A gripper finger carries the customer's jaw and slides 32 mm along a rail; 6,000 are made a year. Measure from the middle of its foot plane, +X outward.

- Rail: 12 mm wide, top at Z 4. Two rows of eight 2.5 mm balls, each 20.6 mm long, run at Y ±6.2, Z 2.2 and roll half as far as the finger.
- Jaw on top: M4 screws on 26 x 20 mm, 3 mm dowel at X 13.
- Drive plate under the foot at Y -10: M2.5 screws at X ±9, a 3 mm roller at X 0 standing 2.7 mm into the finger.
- End plates: M2 screws at Y ±10.3, Z 2.6.
- A rail bolt with a 7 mm head must pass down through the finger at X -2.3.
- Load: 90 N along X, 20 mm above the top; up to 281 N if the part sits off-centre. Also 176 N vertically.
- Room: 45 long, 28 wide, 16 high. Indoors, uncovered.

The balls run directly in the finger, so it needs a hard raceway and is made of 440C. Investment casting gives the saddle shape close to size. Threads and holes are cut soft; after hardening, the lands, sides, feet and raceways are ground.

The ball row sets the length: 20.6 mm of balls plus 16 mm of shift fit in 37 mm. The raceways are R1.3 Gothic arches with a lead-in at both ends for loading the balls.

The section is 27 x 9 mm. The saddle, 12.8 wide and 4.4 high, clears the rail by 0.4 mm at the sides and on top. On top, a 0.3 mm relief leaves two lands for the jaw, so only these are ground.

The M4 threads are 4 mm deep and lie outside the saddle. An 8 mm hole at X -2 passes the rail bolt's head with about 0.2 mm to spare.

CAD program (FreeCAD, mm):

```python
"""Finger. Stands on its feet, with +x toward its outer end."""

import math

import FreeCAD as App
import Part
from FreeCAD import Vector

PITCH = {2: 0.4, 2.5: 0.45, 3: 0.5, 4: 0.7, 5: 0.8}  # ISO metric coarse
DRILL_POINT = 140
MOUTH = 0.2  # chamfer at tapped and reamed mouths
LEAD = 0.3  # lead-in for the balls at the raceways' ends
REAM_STOCK, REAM_ROOM = 0.2, 0.6  # a reamed or ground hole's pilot is so much narrower and deeper


class Tap:
    """A blind tapped hole, with the core hole under it."""
    def __init__(self, d, depth):
        self.d = d
        self.depth = depth
        self.core = d - PITCH[d]
        self.core_depth = depth + 1.5 * PITCH[d] + 0.1


RELIEF = 0.3
PIN_D = 3
BALL_D, BALL_Y, BALL_Z = 2.5, 6.2, 26.2
PRELOAD = 0.003  # each finger's balls are picked from grades 1 um apart, 2 to 4 um over its gauged raceways
RACE_R, CONTACT_ANGLE = 1.3, 45  # the raceways are Gothic arches of 0.52 x the ball
ARCH_OFFSET = RACE_R - (BALL_D - PRELOAD) / 2  # each flank's centre lies so far beyond the ball's
RACE_RELIEF_W, RACE_RELIEF = 0.8, 1.45  # slit for the wheel's edge and for grease, and its depth from the ball's centre
FINGER_L, FINGER_W, FINGER_H, FINGER_Z, FINGER_EDGE = 37, 27, 9, 24, 0.6
SADDLE_W, SADDLE_H, SADDLE_R = 12.8, 4.4, 0.6  # the channel that straddles the rail
FINGER_RELIEF_W = 13
JAW_TAP = Tap(4, 4)
JAW_PITCH_X, JAW_PITCH_Y = 26, 20
JAW_TAPS = [(i * JAW_PITCH_X / 2, j * JAW_PITCH_Y / 2) for i in (-1, 1) for j in (-1, 1)]
JAW_PIN_X, JAW_PIN_DEPTH = JAW_PITCH_X / 2, 3  # 3 H9 for an ISO 2338 dowel
ACCESS_D, ACCESS_X = 8, -2
PLATE_TAP = Tap(2, 3.4)
PLATE_SCREWS = [(-10.3, 2.6), (10.3, 2.6)]
JOINT_Y = 10
JOINT_TAP = Tap(2.5, 4.8)
JOINT_SCREW_X = 9
JOINT_PIN_DEPTH = 3
UP, DOWN = Vector(0, 0, 1), Vector(0, 0, -1)


# Each hole is a list of tools, from a point on a face and the direction into the part

def point_length(d):
    return d / 2 / math.tan(math.radians(DRILL_POINT / 2))


def bored(origin, into, d, depth):
    return [Part.makeCylinder(d / 2, depth, origin, into)]


def drilled(origin, into, d, depth):
    point = Part.makeCone(d / 2, 0, point_length(d), origin + into * depth, into)
    return bored(origin, into, d, depth) + [point]


def chamfered(origin, into, d, size=MOUTH):
    return [Part.makeCone(d / 2 + size, d / 2 - size, 2 * size, origin, into)]


def tapped(origin, into, tap):
    return (drilled(origin, into, tap.core, tap.core_depth)
            + bored(origin, into, tap.d, tap.depth)
            + chamfered(origin, into, tap.d))


def reamed(origin, into, d, depth):
    return (drilled(origin, into, d - REAM_STOCK, depth + REAM_ROOM)
            + bored(origin, into, d, depth)
            + chamfered(origin, into, d))


def raceway(y, z):
    """The room of one ball row: two Gothic arches face to face, each with a relief at its root."""
    def at(r, angle):
        a = math.radians(angle)
        return Vector(-FINGER_L / 2, y + r * math.cos(a), z + r * math.sin(a))

    c = ARCH_OFFSET * math.sqrt(0.5)
    cusp = math.sqrt(RACE_R ** 2 - c ** 2) - c  # where neighbouring flanks meet
    flanks = []
    for i in range(4):
        a = CONTACT_ANGLE + 90 * i
        flanks.append(Part.Arc(at(cusp, a - 45), at(RACE_R - ARCH_OFFSET, a), at(cusp, a + 45)).toShape())
    arches = Part.Face(Part.Wire(flanks)).extrude(Vector(FINGER_L, 0, 0))
    slit = Part.makeBox(FINGER_L, 2 * RACE_RELIEF, RACE_RELIEF_W,
                        Vector(-FINGER_L / 2, y - RACE_RELIEF, z - RACE_RELIEF_W / 2))
    return [arches, slit]


def race_mouths(length, z):
    """Lead-ins for the balls, at both ends of both raceways."""
    mouths = []
    for end in (-1, 1):
        for y in (-BALL_Y, BALL_Y):
            mouths += chamfered(Vector(end * length / 2, y, z), Vector(-end, 0, 0), BALL_D, LEAD)
    return mouths


def finger_section():
    """The finger's profile, without the saddle and the raceways."""
    half = [
        (FINGER_W / 2, 0),
        (FINGER_W / 2, FINGER_H - FINGER_EDGE),
        (FINGER_W / 2 - FINGER_EDGE, FINGER_H),
        (FINGER_RELIEF_W / 2, FINGER_H),
        (FINGER_RELIEF_W / 2 - RELIEF, FINGER_H - RELIEF),
    ]
    outline = half + [(-y, z) for y, z in reversed(half)]
    points = [Vector(-FINGER_L / 2, y, z) for y, z in outline]
    return Part.Face(Part.makePolygon(points + points[:1]))


finger = finger_section().extrude(Vector(FINGER_L, 0, 0))

saddle = Part.makeBox(FINGER_L, SADDLE_W, 2 * SADDLE_H, Vector(-FINGER_L / 2, -SADDLE_W / 2, -SADDLE_H))
saddle = saddle.makeFillet(SADDLE_R, [e for e in saddle.Edges if e.BoundBox.XLength > FINGER_L / 2])

tools = [saddle]
for y in (-BALL_Y, BALL_Y):
    tools += raceway(y, BALL_Z - FINGER_Z)
tools += race_mouths(FINGER_L, BALL_Z - FINGER_Z)

# Top: the jaw's threads and dowel hole, and the way to the bolts underneath
for x, y in JAW_TAPS:
    tools += tapped(Vector(x, y, FINGER_H), DOWN, JAW_TAP)
jaw_pin = Vector(JAW_PIN_X, 0, FINGER_H - RELIEF)
tools += bored(jaw_pin, DOWN, PIN_D, JAW_PIN_DEPTH)
tools += chamfered(jaw_pin, DOWN, PIN_D)
access = Vector(ACCESS_X, 0, FINGER_H - RELIEF)
tools += bored(access, DOWN, ACCESS_D, FINGER_H)
tools += chamfered(access, DOWN, ACCESS_D)

# Ends: stopper plate screws
for end in (-1, 1):
    for y, z in PLATE_SCREWS:
        tools += tapped(Vector(end * FINGER_L / 2, y, z), Vector(-end, 0, 0), PLATE_TAP)

# Foot: joint plate screws and pin
for x in (-JOINT_SCREW_X, JOINT_SCREW_X):
    tools += tapped(Vector(x, -JOINT_Y, 0), UP, JOINT_TAP)
tools += reamed(Vector(0, -JOINT_Y, 0), UP, PIN_D, JOINT_PIN_DEPTH)

for tool in tools:
    finger = finger.cut(tool)

result = finger.removeSplitter()
Part.show(result)
```
